An upright wall crosses a cleaning robot ahead of its mop and props the deck that carries the water tank. Heights are from the floor, and sideways distances from the centreline, left positive. The wall fits between side walls 473 mm apart, above a base at 69 mm and below the deck at 254 mm. The base ends 6 mm behind the wall's rear face. Two arms 3 mm thick pass through at ±150 mm, from the base up to 142 mm, and swing up by 2 mm more. An actuator sits on the rear face at −150 mm, 185 mm high. Its 10 mm rod goes through to the front, its M4 screws are 20 mm to each side, and it pushes back with up to 150 N. Cables cross between 203 and 230 mm high, at −44 to −29 mm and at 145 to 175 mm. Output is 300 a year.

It is a plain wall with openings, so it is laser-cut from 2 mm mild steel, folded, welded to deck and side walls, and powder-coated.

Two feet 44 mm wide fold forward at ±95 mm, because the base ends just behind the wall. Each has a 5.4 mm hole for an M4 clinch nut, so it is screwed from below. Between the feet the wall's edge stays 4 mm above the base.

The slots for the arms are 9 mm wide, 3 mm clear on each side, and end at 150 mm. They are open at the bottom, so the wall can be lowered over the arms.

The actuator's rod has a 12 mm hole, with a clinch nut 20 mm to each side. It sits 69 mm below the welded upper edge and 87 mm from the side wall, which hold the thin sheet against its push. Two openings of 60 × 36 mm with 12 mm corners take the cables, and leave room for edge strips.

CAD program (CadQuery, mm):

```python
"""Bay wall."""

import cadquery as cq

SIDES = (1, -1)
CLINCH_NUT_HOLE = {3: 4.2, 4: 5.4, 5: 6.4}
SKIN = 1.5
SHEET = 2
PLATE = 3
DECK_Z = 256
BASE_Z = 66
BASE_TOP = BASE_Z + PLATE
DECK_UNDER = DECK_Z - SHEET
BODY_X = 238
INNER_X = BODY_X - SKIN
BAY_Y = 114
FOOT_W = 20
BAY_FOOT_X = 95
BAY_WAYS = (-20, 150)
BAY_WAY = (60, 36, 12)
BAY_WAY_Z = 218
MOP_ARM_X = 150
MOP_ARM_WAY = (9, 150)
LIFT_Z = 185
LIFT_EARS = 20
LIFT_ROD_D = 10

rear, edge = BAY_Y + SHEET, BASE_TOP + 2 * SHEET

wall = cq.Workplane("XY", origin=(0, BAY_Y + SHEET / 2, edge)).box(
    2 * INNER_X, SHEET, DECK_UNDER - edge, centered=(True, True, False)
)

# Feet, bent with an inside radius of one thickness
for side in SIDES:
    foot = (
        cq.Workplane("YZ", origin=(side * BAY_FOOT_X, 0, 0))
        .moveTo(rear - FOOT_W, BASE_TOP)
        .lineTo(rear - 2 * SHEET, BASE_TOP)
        .tangentArcPoint((rear, edge), relative=False)
        .lineTo(rear, edge + 5)
        .lineTo(BAY_Y, edge + 5)
        .lineTo(BAY_Y, edge)
        .tangentArcPoint((BAY_Y - SHEET, BASE_TOP + SHEET), relative=False)
        .lineTo(rear - FOOT_W, BASE_TOP + SHEET)
        .close()
        .extrude(22, both=True)
    )
    wall = wall.union(foot)

# The xz plane at the rear face; it extrudes toward the front
back = cq.Plane.XZ(origin=(0, rear, 0))

mop_arm_ways = (
    cq.Workplane(back)
    .pushPoints([(side * MOP_ARM_X, (BASE_Z + MOP_ARM_WAY[1]) / 2) for side in SIDES])
    .rect(MOP_ARM_WAY[0], MOP_ARM_WAY[1] - BASE_Z)
    .extrude(SHEET)
    .edges("|Y")
    .fillet(3)
)
bay_ways = (
    cq.Workplane(back)
    .pushPoints([(x, BAY_WAY_Z) for x in BAY_WAYS])
    .rect(BAY_WAY[0], BAY_WAY[1])
    .extrude(SHEET)
    .edges("|Y")
    .fillet(BAY_WAY[2])
)
lift_rod = (
    cq.Workplane(back)
    .center(-MOP_ARM_X, LIFT_Z)
    .circle((LIFT_ROD_D + 2) / 2)
    .extrude(SHEET)
)
lift_nuts = (
    cq.Workplane(back)
    .pushPoints([(-MOP_ARM_X + s * LIFT_EARS, LIFT_Z) for s in SIDES])
    .circle(CLINCH_NUT_HOLE[4] / 2)
    .extrude(SHEET)
)
body_nuts = (
    cq.Workplane("XY", origin=(0, 0, BASE_TOP))
    .pushPoints([(s * BAY_FOOT_X, BAY_Y - 10) for s in SIDES])
    .circle(CLINCH_NUT_HOLE[4] / 2)
    .extrude(SHEET)
)

result = (
    wall.cut(mop_arm_ways)
    .cut(lift_rod)
    .cut(lift_nuts)
    .cut(body_nuts)
    .cut(bay_ways)
)
```
